- End wall of an outdoor control cabinet; five thin signal cables leave through it.
- It closes a welded shell of 1.2 mm steel sheet, 591 mm high and 223.1 mm deep, and covers the shell's edges. The cabinet's door frame, of 1.5 mm sheet, is welded over the wall's outboard edge.
- Each cable has an M12 gland, 15 mm across flats. Distances in mm from the inboard edge, then from the bottom: 150/317, 130/366, 110/460, 90/520, 70/556.
- Two frame posts stand 5 mm behind the wall. They cover the first 30 mm from the inboard edge and everything beyond 200.
- It carries only cables and glands. Rain and dust must stay out.
- 50 a year.

Nothing loads this wall, so welding and sealing decide it. It is a flat DC01 blank of the shell's own 1.2 mm, which welds to the shell without burning through the thinner side. At 591 × 223.1 mm it covers the shell's edges, and the joint is an outside corner that can be welded all along. The corners are rounded by 1.2 mm.

The five holes are 12.3 mm, a close fit on the M12 glands, so that the glands' seats cover them. They lie between the two posts, where there is room for glands and cables. Each is 20 mm further across than the next, so a cable that turns down behind the wall clears the glands below it.

A laser cuts outline and holes in one go. At 50 a year no punch tool is worth making. The wall is painted with the cabinet.

The part in CadQuery (millimetres):

```python
"""Cabinet rear wall. x runs outboard from the inboard edge, y runs up from mid-height, 295.5 above the bottom."""

import cadquery as cq

FRAME_TUBE = (30, 30, 1.5)
FRAME_HALF = 630
CAGE_W = 230
SILL_Z = 435
CAGE_IN = FRAME_HALF - CAGE_W
BAR = FRAME_TUBE[0]
POST_Z = SILL_Z + BAR
STALK_THREAD = 12
SOCKET_HOLE_D = STALK_THREAD + 0.3
CABINET_H = 591
CABINET_DEPTH = 224.6
CABINET_FOOT = (200, 16, 4)
SHEET_T, SHEET_BEND_R = 1.2, 1.2
FRONT_T = 1.5
SHELL_DEPTH = CABINET_DEPTH - FRONT_T
SIGNAL_GLANDS = ((-550, 786), (-530, 835), (-510, 929), (-490, 989), (-470, 1025))  # y from the machine's middle, left is minus; z from the ground
CABINET_Z = POST_Z + CABINET_FOOT[2] + CABINET_H / 2
holes = {SOCKET_HOLE_D: SIGNAL_GLANDS}

wall = (
    cq.Workplane("XY")
    .box(SHELL_DEPTH, CABINET_H, SHEET_T, centered=(False, True, True))
    .edges("|Z")
    .fillet(SHEET_BEND_R)
)
for d, places in holes.items():
    wall = (
        wall.faces(">Z")
        .workplane(origin=(0, 0, 0))
        .pushPoints([(-y - CAGE_IN, z - CABINET_Z) for y, z in places])
        .hole(d)
    )

result = wall
```
